- Joins an exoskeleton's hip drive to a block on the narrower pelvis. Two a year.
- Datum: hip axis at the gear's output face; y up, z away from the wearer.
- Drive: lug face at z = 48, 56 mm wide, with M5 threads at (±17, 63) and (±8, 53), and a shoulder at y = 46 to stand on.
- A disc of 69 mm radius turns below z = 41.
- Block: two M6 threads at y = 161 and 199, in a face at about z = -12 that leans in 2 degrees towards the top. It has cross teeth of 2 mm pitch, 0.8 high, with 45 degree flanks.
- Height adjusts 13 mm each way.
- Load: 513 N fore and aft at y = -185, z = -12.
- Five cable plugs, 53 mm wide in a row, are tied on near the top.

The link has to step 59 mm inward, and the load twists that step. The 513 N acts about 0.24 m from the crank's own axis, so the twist is 124 N m. In a strip 56 x 8 mm that is 114 MPa of shear, or about 198 MPa equivalent, against a yield of about 210 for stainless 304. At 6 mm it would yield. The margin is thin, so strain is to be measured.

I cut it from 8 mm sheet and bend it twice at 12 mm inside radius. The first bend begins at about y = 76, beyond the turning disc. Its foot stands on the drive's shoulder, which helps the four screws.

A slot and 39 cross grooves are milled after bending. They allow 14 mm each way in whole teeth, so the setting can't creep. Shallow notches narrow the top to 53 mm, the width of the plug row, so its tie can't slip.

The part in FreeCAD (millimetres):

```python
"""Hip link."""

import math
import FreeCAD as App
import Part
from FreeCAD import Vector

CLEAR = {3: 3.4, 4: 4.5, 5: 5.5, 6: 6.6}
TOOTH_PITCH, TOOTH_H, TOOTH_GAP = 2, 0.8, 0.2  # flanks at 45 degrees, each row milled in one set-up to 0.02 in pitch; the tips stay clear
TOOTH_RUN = 6
MOUNT_D = 92
LUG_W = 56
LUG_FACE = 48
LUG_HOLES = [(-17, 63), (-8, 53), (8, 53), (17, 63)]
HIP_LINK_T = 8
CRANK_START, CRANK, CRANK_ANGLE, BEND_R, LEAN = 83, 59, 48, 12, 2
UPPER_LEG, BLOCK_SCREWS, TOP_HOLE, TOP_HOLE_Y = 109, (25, 63), 5, 92
HIP_TRAVEL = 14  # each way: the 13 that the wearers need, in whole teeth
PLUG_W = {"motor": 11, "sensor": 9.5, "solenoid": 6, "knee sensor": 12.5, "knee motor": 14}
PLUG_ROW = sum(PLUG_W.values())  # the hip link is notched to this width, so that the tie grips the row and can't slip
TIE_Y = 98
TIE_NOTCH = 6


def outline(points, x):
    """Face through (y, z) points, square to the x axis."""
    corners = [Vector(x, y, z) for y, z in points]
    return Part.Face(Part.makePolygon([*corners, corners[0]]))


def about(width):
    return (-width / 2, width / 2)


def tooth_places(screws, travel=0):
    """Middles of the teeth round two screws; a link has more grooves than its seat has teeth, by its travel each way."""
    first, last = min(screws) - TOOTH_RUN - travel, max(screws) + TOOTH_RUN + travel
    return [first + (k + 0.5) * TOOTH_PITCH for k in range(round((last - first) / TOOTH_PITCH))]


def serration(places, floor, height, x):
    """Section of a row of teeth on a floor; a negative height points them down."""
    half, back = TOOTH_PITCH / 2, floor - math.copysign(1, height)
    flanks = [(-half, 0), (abs(height) - half, height), (half - abs(height), height), (half, 0)]
    points = list(dict.fromkeys((place + along, floor + rise) for place in sorted(places) for along, rise in flanks))
    return outline([*points, (points[-1][0], back), (points[0][0], back)], x)


GROOVE_H = TOOTH_H + TOOTH_GAP
LINK_MIDDLE = LUG_FACE + HIP_LINK_T / 2
UPPER_FRAME = App.Placement(
    Vector(0, CRANK_START + CRANK / math.tan(math.radians(CRANK_ANGLE)), LINK_MIDDLE - CRANK),
    App.Rotation(Vector(1, 0, 0), -LEAN),
)
LINK_FOOT = MOUNT_D / 2  # it stands on the mount's shoulder, which takes the torque with the screws
LINK_CORNER_R = 6
BLOCK_FLOOR = -HIP_LINK_T / 2 - TOOTH_GAP
HIP_GROOVES = tooth_places(BLOCK_SCREWS, HIP_TRAVEL)

bend, top = UPPER_FRAME.Base, UPPER_FRAME.multVec(Vector(0, UPPER_LEG, 0))


def link_side(offset):
    """Points of one side of the bent plate, with sharp bends."""
    middle = [  # y, z, downward slope before and after
        (LINK_FOOT, LINK_MIDDLE, 0, 0),
        (CRANK_START, LINK_MIDDLE, 0, CRANK_ANGLE),
        (bend.y, bend.z, CRANK_ANGLE, LEAN),
        (top.y, top.z, LEAN, LEAN),
    ]
    points = []
    for y, z, before, after in middle:
        mitre = math.radians((before + after) / 2)
        reach = offset / math.cos(math.radians((after - before) / 2))
        points.append((y + reach * math.sin(mitre), z + reach * math.cos(mitre)))
    return points


def edges_across(shape, points):
    """Edges along x that pass through the (y, z) points."""
    centres = [Vector(0, y, z) for y, z in points]
    return [e for e in shape.Edges if any(e.CenterOfMass.distanceToPoint(c) < 0.01 for c in centres)]


over, under = link_side(HIP_LINK_T / 2), link_side(-HIP_LINK_T / 2)
link = outline(over + under[::-1], -LUG_W / 2).extrude(Vector(LUG_W, 0, 0))
link = link.makeFillet(BEND_R, edges_across(link, [under[1], over[2]]))
link = link.makeFillet(BEND_R + HIP_LINK_T, edges_across(link, [over[1], under[2]]))
link = link.makeFillet(
    LINK_CORNER_R,
    [e for e in link.Edges if e.CenterOfMass.y > top.y - 1 and e.Length < HIP_LINK_T + 0.1],
)

# Cuts in the upper leg, drawn in its own frame
r, z = CLEAR[6] / 2, -HIP_LINK_T
low, high = BLOCK_SCREWS[0] - HIP_TRAVEL, BLOCK_SCREWS[1] + HIP_TRAVEL
slot = Part.Wire([
    Part.Arc(Vector(r, high, z), Vector(0, high + r, z), Vector(-r, high, z)).toShape(),
    Part.LineSegment(Vector(-r, high, z), Vector(-r, low, z)).toShape(),
    Part.Arc(Vector(-r, low, z), Vector(0, low - r, z), Vector(r, low, z)).toShape(),
    Part.LineSegment(Vector(r, low, z), Vector(r, high, z)).toShape(),
])
cuts = [Part.Face(slot).extrude(Vector(0, 0, 2 * HIP_LINK_T))]
notch_w = LUG_W - PLUG_ROW
for x in about(LUG_W):
    cuts.append(Part.makeBox(notch_w, TIE_NOTCH, 2 * HIP_LINK_T, Vector(x - notch_w / 2, TIE_Y - TIE_NOTCH / 2, z)))
cuts.append(Part.makeCylinder(TOP_HOLE / 2, 2 * HIP_LINK_T, Vector(0, TOP_HOLE_Y, z)))
cuts.append(serration(HIP_GROOVES, BLOCK_FLOOR, GROOVE_H, -LUG_W).extrude(Vector(2 * LUG_W, 0, 0)))
for cut in cuts:
    link = link.cut(cut.transformed(UPPER_FRAME.toMatrix()))

for x, y in LUG_HOLES:
    link = link.cut(Part.makeCylinder(CLEAR[5] / 2, HIP_LINK_T, Vector(x, y, LUG_FACE)))

result = link
Part.show(result)
```
